- Keeps a motor's steel can from touching the copper of the circuit board under it.
- Datum: the centre of the motor's round end, 8.0 mm across, with a 0.2 mm chamfer.
- Two solder tags, each 0.6 × 0.2 mm, leave that end 2.1 mm to one side of the centre, 2.6 mm apart. They go straight down into the board and must stay free.
- The board lies flat against the part and backs the motor, so it is under light, steady pressure. Height is short: 0.15 mm at most.
- 8.4 V at most; the motor gets warm.
- It has to stay in place while motor and board are brought together.
- Yearly need: 30,000.

With only 8.4 V to keep apart, wear and pressure matter more than voltage. PET film of 0.1 mm is tough enough to lie between a steel can and a board, and fits the height allowed.

The can decides the outline, and the tags the holes. A rounded rectangle of 5.0 × 6.2 mm that stops 0.6 mm short of the tags would need no holes, but it would leave about 40% of the can's flat end bare. There only 0.1 mm of air would part steel from board, and a pad with solder on it can bridge that. So the film is a disc of 8.0 mm, as wide as the can, with a round hole of 0.8 mm for each tag. A tag measures 0.63 mm from corner to corner, which leaves 0.08 mm at each corner. The two tags keep the disc from turning and let it slip by less than 0.2 mm. The disc reaches 0.2 mm past the flat end all round, so the flat stays covered. An edge that slips out past the can's side is thin enough to bend out of the way.

It is die cut from self-adhesive film, so it sticks to the motor before the board goes on.

Steel still faces the board inside the two holes, and no film can close them, as the tags must pass. Solder that rose round a tag could bridge the 0.1 mm there. The board's designer is therefore asked to put the tags in unplated holes with pads on the underside only, and to keep the upper face free of copper and solder within 1.0 mm of each tag's centre. The model below has only the film, so these changes to the board are not in it.

The part in CadQuery (millimetres):

```python
"""Insulator. The origin is on the face on the board; the motor's centre is at x = -1.3, its tags beyond that, and the motor is on the +z side."""

import cadquery as cq

MOTOR_X = -1.3
FILM_D = 8.0  # as wide as the can
TAG_X = MOTOR_X - 2.1
TAG_PITCH = 2.6
TAG_HOLE = 0.8  # round a tag of 0.6 x 0.2
FILM_THICK = 0.1

result = (
    cq.Workplane("XY")
    .pushPoints([(MOTOR_X, 0)])
    .circle(FILM_D / 2)
    .pushPoints([(TAG_X, -TAG_PITCH / 2), (TAG_X, TAG_PITCH / 2)])
    .circle(TAG_HOLE / 2)
    .extrude(FILM_THICK)
)
```
